- The lever turns a drone's antenna crossbar when a servo pulls on its link.
- Datum: the crossbar's axis and the plane where the link lies, mm.
- Crossbar: raw laminate tube, 16 outside, 2 wall, up to 0.13 over or under size. It has a 3.2 cross hole 11 behind the datum plane, square to the lever's arm.
- Link: 3 thick, on an M3 shoulder screw 30 from the axis. With the panels upright the arm points 55° above level, toward the tail.
- The bar tilts 15° back and 40° forward. Mechanical stops must act at 18° and 43°, against a stop block that stands under the bar in the 6 behind the datum plane.
- The lid's surface is 16 below the axis.
- The link pulls with 80 N lasting at most. At stall it reaches 310 N at the back limit, and 256 N at the front limit, where it acts 28.7 from the axis.
- Weather: outdoor. Quantity: 120 a year.

Stall torque on the bar reaches 256 N x 28.7 mm = 7.35 N m, and a raw tube offers no accurate surface to grip. So the lever is bonded on with a 16.3 mm bore, and an M3 bolt through lever and tube backs up the glue. If the bolt held alone, it would press on each wall with about 530 N, or 88 MPa.

I mill it from 6061-T6 in two set-ups and drill the cross hole in a jig. The hub is 23 mm across and 16 long, which gives the glue area. Two flats, 20 mm apart, seat the bolt's head and nut. The arm is 6 mm thick and tapers from 20 to 10 mm at the tapped eye.

A 6 mm wide lug makes the stop part of the lever, so it still works if link or servo fails. It points straight down at 12.5° forward, the middle of the range, and swings 30.5° each way. Its 15.2 mm radius clears the lid by 0.8.

CAD program (build123d, mm):

```python
"""Tilt lever, drawn with its arm along +x. The crossbar's axis is z, the link lies on the plane z = 0, and the hub reaches back from it toward -z."""

import math
from build123d import *

M3_CLOSE = 3.2
LEAD_IN = 0.5
BAR_D = 16
BAR_GLUE = 0.3
CRANK = 30
CRANK_ANGLE = 55
CRANK_HUB_D = 23
CRANK_FLATS = 20
CRANK_HUB_W = 16
CRANK_T = 6
CRANK_TIP = 10
CRANK_BOLT = 11  # the lever is bonded to the crossbar, and bolted through it
TILT_STOPS = (-18, 43)
STOP_LUG_W = 6
STOP_LUG_R = 15.2
BAR_COLLAR_BORE = CRANK_BORE = BAR_D + BAR_GLUE
STOP_LUG_ANGLE = 270 - CRANK_ANGLE - sum(TILT_STOPS) / 2  # the lug points straight down in the middle of the range

flat = math.sqrt(CRANK_HUB_D ** 2 - CRANK_FLATS ** 2) / 2
with BuildPart() as lever:
    with BuildSketch() as hub:
        Circle(CRANK_HUB_D / 2)
        Rectangle(CRANK_HUB_D, CRANK_FLATS, mode=Mode.INTERSECT)
    extrude(amount=-CRANK_HUB_W)
    with BuildSketch() as arm:
        Rectangle(STOP_LUG_R, STOP_LUG_W, rotation=STOP_LUG_ANGLE, align=(Align.MIN, Align.CENTER))
        Circle(STOP_LUG_R, mode=Mode.INTERSECT)
        add(hub.sketch)
        fillet([v for v in arm.vertices() if abs(math.hypot(v.X, v.Y) - CRANK_HUB_D / 2) < 0.01 and v.X < -flat - 1], 2.1)
        Polygon((flat, -CRANK_FLATS / 2), (CRANK, -CRANK_TIP / 2), (CRANK, CRANK_TIP / 2), (flat, CRANK_FLATS / 2), align=None)
        with Locations((CRANK, 0)):
            Circle(CRANK_TIP / 2)
    extrude(amount=-CRANK_T)
    Hole(CRANK_BORE / 2)
    chamfer([e for e in lever.edges().filter_by(GeomType.CIRCLE) if abs(e.radius - CRANK_BORE / 2) < 0.01], LEAD_IN)
    with Locations((CRANK, 0)):
        Hole(1.5)
    with Locations((0, 0, -CRANK_BOLT)):
        Cylinder(M3_CLOSE / 2, CRANK_HUB_D, rotation=(90, 0, 0), mode=Mode.SUBTRACT)

result = lever.part
```
